Design the carrier for three servo drives and a power board on the side of a robot's base, facing outward for service. Coordinates start at the robot's centre on the ground: x forward, z up. A steel web offers M5 threads at x = ±186, z = 146 and 180. Between x = -174 and 174 a wheel housing, and a turntable plate whose top is at z = 241.5, are in the way. The drives weigh 0.42 kg each and have feet of 126 x 64 with M4 holes 114 x 44 apart; they sit at x = -130, 0 and 130, z = 281. The board, 100 x 210 with six fixing holes, is centred on (-246, 196). The hood's inside is at z = 324 near x = ±200 and falls to 311 at x = -302. 400 a year are needed.

The threads lie on both sides of an obstacle and the drives above it, so the part becomes a bridge: a bar over the top with a leg at each end. Cut as one flat piece from 6.35 mm aluminium 5052, it needs no joints, and its thickness takes M4 threads for the drives.

The bar runs from z = 245.5 to 316. That clears the turntable plate by 4 and backs the drives' feet, which are 64 high. The legs start at x = ±177, 3 clear of the housing.

The rear leg is widened to x = -302, because the board needs a backing there anyway; six 4.2 holes hold its pressed-in standoffs. The front leg carries only two screws and stays 23 wide. The top edge slopes from 316 to 304 toward the rear, following the hood. Corners are rounded to 4.

CAD program (CadQuery, mm):

```python
"""Drive plate. It lies flat: x forward, y up. It bridges the wheel box, with the drives on its bar and the power board on its rear leg."""

import cadquery as cq

PLATE = 6.35
HEAVY = 9.53
CLEAR = {3: 3.4, 4: 4.5, 5: 5.5, 6: 6.6, 8: 9, 10: 11}
WEB_TOP = 232
WEB_TOWER = 174
PLATE_SCREW_X, PLATE_SCREW_Z = (186, 212), (146, 180)  # in the side webs, for the plates that carry the electrics
SUPPORT_TOP = WEB_TOP + HEAVY
PLATE_FROM = WEB_TOWER + 3
POWER_PLATE_Z = (98, 304)
DRIVE_PLATE_X, DRIVE_PLATE_Z, DRIVE_LEG_Z, DRIVE_BAR_Z = (-302, 200), (89, 316), 134, SUPPORT_TOP + 4
POWER_BOARD_AT, DRIVES_Z, DRIVE_PITCH = (-246, 196), 281, 130
DRIVE_HOLES = (44, 114)
POWER_BOARD = (100, 210)
BOARD_INSET = 5
STANDOFF_D = 4.2
BOTH = (1, -1)

DRIVE_PLATE_SCREWS = [(end * PLATE_SCREW_X[0], z) for end in BOTH for z in PLATE_SCREW_Z]
DRIVES_AT = [(k * DRIVE_PITCH, DRIVES_Z) for k in (-1, 0, 1)]

(rear, front), (low, high) = DRIVE_PLATE_X, DRIVE_PLATE_Z
opening = [(-PLATE_FROM, low), (-PLATE_FROM, DRIVE_BAR_Z), (PLATE_FROM, DRIVE_BAR_Z), (PLATE_FROM, DRIVE_LEG_Z)]
outline = [(rear, low), *opening, (front, DRIVE_LEG_Z), (front, high), (-front, high), (rear, POWER_PLATE_Z[1])]

plate = (
    cq.Workplane("XY")
    .polyline(outline)
    .close()
    .extrude(PLATE)
    .edges("|Z")
    .fillet(4)
    .faces(">Z")
    .workplane(origin=(0, 0, PLATE))
    .pushPoints(DRIVE_PLATE_SCREWS)
    .hole(CLEAR[5])
)

for x, y in DRIVES_AT:
    plate = (
        plate.faces(">Z")
        .workplane(origin=(x, y, PLATE))
        .rarray(DRIVE_HOLES[1], DRIVE_HOLES[0], 2, 2)
        .hole(4)
    )

# At the corners, and halfway along a long board.
across, along = (side - 2 * BOARD_INSET for side in POWER_BOARD)
plate = (
    plate.faces(">Z")
    .workplane(origin=(*POWER_BOARD_AT, PLATE))
    .rarray(across, along / 2, 2, 3)
    .hole(STANDOFF_D)
)

result = plate
```
